A waiter robot carries two trays, one above the other, between two side frames. This is the rear post of a frame. Both sides use it: 400 a year.

Heights above the floor:
- Two steel angles carry the trays. The post stands against their flat outer faces, which reach from 697 to 717 mm and from 945 to 965 mm.
- Between them, a flat brace at 835 to 855 mm and the bracket that holds the frame to the robot's hand, at about 885 to 905 mm (from 857 mm on the left side), meet the same face. All are stainless steel and are welded on.
- The lower tray hangs from the bracket, and the upper one stands above it on the posts: each up to 70 N with food, half on each frame, 29 mm inboard of the post's axis.
- The post may not rise above 965 mm.
- In full view beside food, and wiped with cleaners.

Flat parts have to be welded to one straight post, so a square tube suits it: each of them lies on a full face. Stainless 304 can be polished, stands cleaners and welds to its neighbours. The piece is sawn to length, and a small plate closes its upper end.

The tube is 9.525 mm square with a 1.2 mm wall, thin enough to look light beside the dishes. With its rounded corners, its section modulus is about 89 mm³. Each tray bends the post only on its own side of the bracket. Suppose one post took the whole share of its frame: 35 N × 29 mm = 1.0 N m, or about 11 MPa. A heavier section would gain nothing.

It is 266.9 mm long. From the underside of the lower angle at 697.1 mm it reaches 964 mm, and so covers the full height of the lower angle and all but the last millimetre of the upper one. Both ends are square, and there are no holes.

The bare tube would have a 7 mm hole at the top, beside the food, where crumbs and spills fall in and no cloth reaches. So a 7 mm square of 2 mm stainless 304, its corners rounded to 0.6 mm like those of the hole, is set flush in the upper end, welded all round and polished. The lower end faces down and stays open, to let the hot air out during welding.

CAD program (build123d, mm):

```python
"""Rear upright. It stands on z = 0, which is 697.1 above the floor."""

from build123d import *

THIN = 1.9
TRAYS = [(-320, 965), (-305, 699)]  # middle and underside
UPRIGHT = 9.525
UPRIGHT_WALL = 1.2
END_T = 2  # plate that closes the upper end
UPRIGHT_Z = TRAYS[1][1] - THIN
UPRIGHT_L = TRAYS[0][1] - UPRIGHT_Z - 1
size = UPRIGHT
length = UPRIGHT_L
wall = UPRIGHT_WALL

with BuildPart() as tube:
    with BuildSketch():
        RectangleRounded(size, size, 1.5 * wall)
        RectangleRounded(size - 2 * wall, size - 2 * wall, 0.5 * wall, mode=Mode.SUBTRACT)
    extrude(amount=length)
    # The end plate, 7 square, drawn with the weld that fills the gap round it
    with BuildSketch(Plane.XY.offset(length - END_T)):
        RectangleRounded(size - 2 * wall, size - 2 * wall, 0.5 * wall)
    extrude(amount=END_T)

result = tube.part
```
